A mower's outer shell floats on four posts, and this part is the elastic joint in each post; that makes 24,000 a year. Measured up from the chassis, a fixed plug of 22.4 mm diameter ends at 13 mm. The post's upper half begins with an equal plug at 30 mm. Each plug is 10 mm long, and its surface can be shaped to hold the joint. The shell acts on a ball at 70 mm. It should move 8 mm any way sideways at roughly 2 to 2.5 N/mm and come back to centre. When the mower is carried, the joint is pulled with 110 N. A plunger slides through its middle, and screw heads leave 35 mm of diameter round it. It stands in rain and grass juice.

It has to bend equally in all directions and also take a pull, which suits a coil that is screwed onto both plugs. I wind 3.5 mm wire to a mean diameter of 23.5 mm and a pitch of 5.5 mm, six turns. The plugs get matching helical grooves and hold about one and a half turns each, so three turns are free. The outside is 27 mm.

Three free turns bend by 0.18 mrad per N mm. With the ball 48.5 mm above their middle that gives 2.3 N/mm. At 8 mm the force is 18 N; 57 mm below the ball, at the lowest free turn, it bends the wire with about 250 MPa. The 110 N pull stretches the coil by some 3 mm. Hard 301 wire carries both with a wide margin and doesn't rust. The ends stay open, because ground or closed ends would not thread into the grooves.

The model, in CadQuery:

```python
"""Post spring."""

import math

import cadquery as cq

POST_COIL_D, POST_WIRE, POST_PITCH, POST_TURNS, POST_COIL_FOOT = 23.5, 3.5, 5.5, 6, 5  # the coil's mean diameter; the height of its first wire


def winding(d, wire, foot, turns):
    """A round wire along a right-handed helix of the post spring's pitch, which starts on +x."""
    path = cq.Wire.makeHelix(POST_PITCH, POST_PITCH * turns, d / 2, center=cq.Vector(0, 0, foot))
    start = cq.Plane(origin=(d / 2, 0, foot), xDir=(1, 0, 0), normal=(0, math.pi * d, POST_PITCH))
    return cq.Workplane(start).circle(wire / 2).sweep(path, isFrenet=True)


result = winding(POST_COIL_D, POST_WIRE, POST_COIL_FOOT, POST_TURNS)
```
